This part joins two folding blades to a drone's motor. Heights are from the motor's seat, which is 37 mm across.

- The motor has four M3 threads on a 26 mm circle, at 60, 120, 240 and 300 degrees from the blade line. Its shaft's head, 16 mm across and 3 mm high, stands in the centre.
- The blade pivots are 36 mm to either side, each a shoulder screw with a 6 mm shoulder, an M5 end and a nut below. The shoulder ends at 10 mm.
- 28 mm washers under the blades rest at 14 mm. The blade eyes are 34 mm across.
- A bar over the blades rests at 26 mm, held by M3 screws 9 mm from the centre.
- A 4 mm pin, 10.5 mm inward of each pivot, stops the fold.
- Each blade lifts 50 N, 250 mm from the axis, and pulls outward with about 1.8 kN.
- Wet. 600 a year.

Lift bends the hub upward and the blades pull it apart, so I mill it in one piece from 6061. A round base, 36 mm across and 7 mm high, sits on the motor, with a recess that centres on the shaft's head. Above it a web 16 mm wide and 7 mm thick runs out to a 28 mm lobe under each blade.

The motor's screws lie just outside the web, so their heads sit on the base and a key reaches them from above.

The weakest section is at the stop pin's hole. If the bar gave no help, 50 N × 224 mm over about 118 mm³ would be 95 MPa, and the blade's outward pull adds up to 18, against 276 at yield.

A middle block, 34 × 14 mm, carries the bar at 26 mm. Its ends are 17 mm out and the blade eyes come in to 19 mm, so they turn past it 2 mm clear. Each pivot hole is 6 mm for the top 4 mm and 5.2 mm below, which gives the screw's shoulder a ledge to tighten on. That ledge is only 0.4 mm wide, about 7 mm², and the usual 4 N m for a stainless M5 would press on it with some 580 MPa and crush it. So the nut gets no more than 1.5 N m beyond what it runs down with: about 1.5 kN, or 220 MPa.

The model, in build123d:

```python
"""Hub. The motor's seat is at z = 36, and x runs along the blade line."""

from build123d import *

PRESS = 0.02  # by which the hole for an m6 pin is reamed under size
SEAT_Z = 36
PROP_SEAT_D = 36
SHAFT_HEAD_D, SHAFT_HEAD_H = 16, 3
PROP_PCD, PROP_ANGLES = 26, (60, 120, 240, 300)
PIVOT = 36
LOBE_Z = 43
LOBE_TOP = 50
LOBE_D = 28
BAR_W = 16
BAR_Z = 62
BAR_T = 4
BLOCK = (34, 14)
BAR_SCREW_X = 9
BAR_TAP = 9
HUB_FILLET = 4.5
PIVOT_D = 6
SHOULDER_L = 20
STOP_R = 10.5
STOP_D = 4
CLEAR = {3: 3.4, 4: 4.5, 5: 5.5}  # clearance holes
BASE = (Align.CENTER, Align.CENTER, Align.MIN)
TOP = (Align.CENTER, Align.CENTER, Align.MAX)
FLIP = Rot(180, 0, 0)


def round_about(radius, angles):
    return Locations(*[Rot(0, 0, angle) * Pos(radius, 0, 0) for angle in angles])


def hub_outline():
    with BuildSketch() as outline:
        Rectangle(2 * PIVOT, BAR_W)
        with Locations((-PIVOT, 0), (PIVOT, 0)):
            Circle(LOBE_D / 2)
        fillet([v for v in outline.vertices() if abs(abs(v.Y) - BAR_W / 2) < 0.01], HUB_FILLET)
    return outline.sketch


PITCHES = {3: 0.5, 4: 0.7, 5: 0.8, 10: 1.5}


def tap_drill_depth(size, depth):
    return depth + 3 * PITCHES[size]


def tapped(size, depth):
    """Cuts a blind tapped hole at the current locations, with its drill's run-on and point."""
    core, drilled = size - PITCHES[size], tap_drill_depth(size, depth)
    Cylinder(size / 2, depth, align=TOP, mode=Mode.SUBTRACT)
    Cylinder(core / 2, drilled, align=TOP, mode=Mode.SUBTRACT)
    with Locations(Pos(0, 0, -drilled) * FLIP):
        Cone(core / 2, 0, 0.3 * core, align=BASE, mode=Mode.SUBTRACT)


with BuildPart() as hub:
    with Locations((0, 0, SEAT_Z)):
        Cylinder(PROP_SEAT_D / 2, LOBE_Z - SEAT_Z, align=BASE)
    extrude(Pos(0, 0, LOBE_Z) * hub_outline(), amount=LOBE_TOP - LOBE_Z)
    with BuildSketch(Plane.XY.offset(LOBE_TOP)):
        RectangleRounded(*BLOCK, 3)
    extrude(amount=BAR_Z - LOBE_TOP)
    with Locations((0, 0, SEAT_Z)):  # pilots on the shaft's head
        Cylinder((SHAFT_HEAD_D + 0.1) / 2, SHAFT_HEAD_H + 0.5, align=BASE, mode=Mode.SUBTRACT)
    with Locations((0, 0, LOBE_Z)), round_about(PROP_PCD / 2, PROP_ANGLES):
        Hole(CLEAR[3] / 2)
    with Locations((0, 0, LOBE_TOP)), round_about(PIVOT, (0, 180)):
        CounterBoreHole(5.2 / 2, PIVOT_D / 2, LOBE_TOP - (BAR_Z + BAR_T - SHOULDER_L))
        with Locations((-STOP_R, 0)):
            Hole((STOP_D - PRESS) / 2)
    with Locations((-BAR_SCREW_X, 0, BAR_Z), (BAR_SCREW_X, 0, BAR_Z)):
        tapped(3, BAR_TAP)

result = hub.part
```
